This is the core of an inline skate wheel, 200,000 a year, which carries a soft polyurethane tyre from 40 mm diameter outward to 70 mm; the wheel is 24 mm wide. Two 608 bearings (22 mm outside, 7 mm wide) go in by hand with their outer faces flush with the wheel's sides, and between their inner rings lies a loose spacer, 12 mm across and 10 mm long, which must stay near the axis so that an 8 mm axle finds it. In a bad landing the wheel takes 866 N radially and 500 N sideways at the tread; the tyre must not peel off or creep round, outdoors from -10 to 50 °C.

The side load asks for stiffness and the volume for a mould, so I use 30% glass-filled nylon in a two-plate mould parted on the middle plane. Everything is symmetric about that plane.

The bearing seats are 21.97 mm, a 0.03 mm press, and have no draft. Their shoulders stand 9.9 mm apart, 0.1 mm less than the spacer, so the axle's clamp goes through the spacer and not through the balls. The bore narrows to 12.5 mm in the middle and keeps the spacer within 0.25 mm of the axis.

A 2.4 mm web joins the bearing tube to the rim, with six ribs on each side. Most walls stay between about 1.8 and 2.4 mm, so they cool evenly; behind the bearing shoulders they reach 3.8 mm. Outside the rim the web runs on to a ring 54 mm across and 8 mm wide, which the tyre encloses. Twelve 3.4 mm holes let the tyre's material join through it. Moulded seats scatter by more than 0.03 mm, so the core pins need tuning on samples.

The part in FreeCAD (millimetres):

```python
"""Hub."""

import math

import FreeCAD as App
import Part
from FreeCAD import Vector

WHEEL_W = 24
HUB_D = 40
BEARING_D = 22
BEARING_W = 7
SLEEVE_D = 12
SLEEVE_L = WHEEL_W - 2 * BEARING_W
HUB_WALL, HUB_SHOULDER_D, SPOKES, SEAT_PRESS = 2.4, 19.4, 6, 0.03  # the bearings push in and out by hand
HUB_BORE = SLEEVE_D + 0.5  # keeps the loose spacer where the axle finds it
KEY_RING_D, KEY_RING_W, KEY_HOLES = 54, 8, 12  # hub ring inside the tyre


def make_hub():
    face, tube, rim, ring, web = WHEEL_W / 2, BEARING_D / 2 + HUB_WALL, HUB_D / 2, KEY_RING_D / 2, HUB_WALL / 2
    seat, shoulder = (BEARING_D - SEAT_PRESS) / 2, SLEEVE_L / 2 - 0.05  # press seat for bearing 608
    points = [
        (HUB_BORE / 2, 0), (ring, 0), (ring - 0.1, KEY_RING_W / 2), (ring - 2.1, KEY_RING_W / 2), (ring - 2.2, web), (rim + 0.2, web),
        (rim, face), (rim - 1.8, face), (rim - 2, web), (tube + 0.1, web), (tube - 0.1, face), (seat + 0.4, face), (seat, face - 0.6),
        (seat, shoulder), (HUB_SHOULDER_D / 2 + 0.1, shoulder), (HUB_SHOULDER_D / 2, web), (HUB_BORE / 2 + 0.1, web),
    ]
    origin, axis = Vector(0, 0, 0), Vector(0, 0, 1)
    section = Part.Face(Part.makePolygon([Vector(x, 0, z) for x, z in points + points[:1]]))
    hub = section.revolve(origin, axis, 360)
    corners = [e for e in hub.Edges if all(abs(v.Z - web) < 1e-5 for v in e.Vertexes)]
    hub = hub.makeFillet(0.6, corners)

    height = face - 2
    foot = 1.9 / 2
    top = foot - height * math.tan(math.radians(1))
    profile = [(-foot, 0), (foot, 0), (top, height), (-top, height), (-foot, 0)]
    spoke = Part.Face(Part.makePolygon([Vector(tube - 1, y, z) for y, z in profile])).extrude(Vector(rim - tube, 0, 0))
    spokes = [spoke.rotated(origin, axis, i * 360 / SPOKES) for i in range(SPOKES)]

    hole = Part.makeCylinder(1.7, KEY_RING_W, Vector((rim + ring) / 2 - 1, 0, -KEY_RING_W / 2))
    holes = [hole.rotated(origin, axis, i * 360 / KEY_HOLES) for i in range(KEY_HOLES)]

    half = hub.multiFuse(spokes).cut(Part.makeCompound(holes)).removeSplitter()
    return half.fuse(half.mirror(origin, axis))


result = make_hub()
Part.show(result)
```
